- Needed: 60,000 a year, two per pool robot.
- Job: let dirt and water into the tray under light suction, and keep the dirt in when the pump stops.
- Datum: the axis of a fixed rod, 3 diameter and 160 long; mm.
- Inlet mouth: 140 wide, on a flat seat that falls at 45° from the rod. It begins 8 and ends 39 from the axis.
- Motion: 60° upward from the seat. A fixed stop stands 5 to 8 behind the rod near each end, its top 2.4 below the axis.
- Side walls: ±73.9 from the middle.
- Spring: a light torsion coil, 5 outside, round the rod's middle; its 18 long leg lies on the flap.
- Load when shut: about 5 N from water in a lifted robot.
- Sand, leaves, chlorinated water.

Light suction has to lift this flap, so it is PP, which weighs nothing in water. The spring then sets the closing force, whatever way the robot tilts.

The plate is 147 wide and runs from 3 to 45 mm from the rod. It overlaps the mouth by about 3.5 at the sides, 5 at the rod and 6 at the tip, enough to seal without a lip. It is 2 mm thick, and a grid of ribs 1.5 high keeps it flat under the 5 N. The ribs stand on the upper face, so the seat side stays smooth.

Two ears, each 7 long, turn on the rod with a 3.3 bore, loose enough for sand. Each ear runs on 9 mm behind the rod as a tail, which meets the fixed stop at 60°. A gap in the rib lets the spring's leg through. The mould parts under the plate, and a slide at each end forms the bore.

CAD program (CadQuery, mm):

```python
"""Inlet flap."""

import math
import cadquery as cq

DRAFT = 1  # usual draft, degrees
FLAP_L, FLAP_W, FLAP_T, FLAP_EAR = 45, 147, 2, 7
FLAP_BORE = 3.3


def tan(angle):
    return math.tan(math.radians(angle))


def block(w, l, h, r):
    """A block with rounded corners, w by l at its foot, that narrows upward."""
    outline = cq.Sketch().rect(w, l).vertices().fillet(r)
    return cq.Workplane("XY").placeSketch(outline).extrude(h, taper=DRAFT)


def make_inlet_flap():
    """Built about its rod; the plate lies toward -y, with its seat side level on z = 0. In the robot it falls at 45 degrees from the rod."""
    mid_y = -(FLAP_L + 3) / 2
    rib_top = FLAP_T + 1.5
    rib_h = rib_top - FLAP_T
    flap = block(FLAP_W, FLAP_L - 3, FLAP_T, 1.5).translate((0, mid_y, 0))
    flap = flap.union(block(FLAP_W - 1, FLAP_L - 4, rib_h, 1).translate((0, mid_y, FLAP_T)))

    # pockets between the ribs, wider at the top
    dx, dy = (FLAP_W - 2.4) / 3, (FLAP_L - 5.4) / 2
    grow = rib_h * tan(DRAFT)
    flap = (
        flap.faces(">Z").workplane(origin=(0, mid_y, 0))
        .rarray(dx, dy, 3, 2)
        .rect(dx - 1.4 + 2 * grow, dy - 1.4 + 2 * grow)
        .cutBlind(-rib_h, taper=DRAFT)
    )
    flap = flap.cut(
        cq.Workplane("XY", origin=(0, -4, FLAP_T)).rect(8, 4).extrude(rib_h)
    )  # the spring's leg passes here

    for x in (-FLAP_W / 2 + 0.2, FLAP_W / 2 - 0.2 - FLAP_EAR):
        ear = (
            cq.Workplane("YZ", origin=(x, 0, 0))
            .circle(3.2)
            .extrude(FLAP_EAR)
            .polyline([(-12, 0), (9, 0), (8.9, FLAP_T + 0.4), (3, rib_top + 0.3), (-4, rib_top + 0.3), (-12, FLAP_T - 0.2)])  # the tail is the stop
            .close()
            .extrude(FLAP_EAR)
            .moveTo(0, 0)
            .circle(FLAP_BORE / 2)
            .cutThruAll()
        )
        flap = flap.union(ear)
    return flap


result = make_inlet_flap()
```
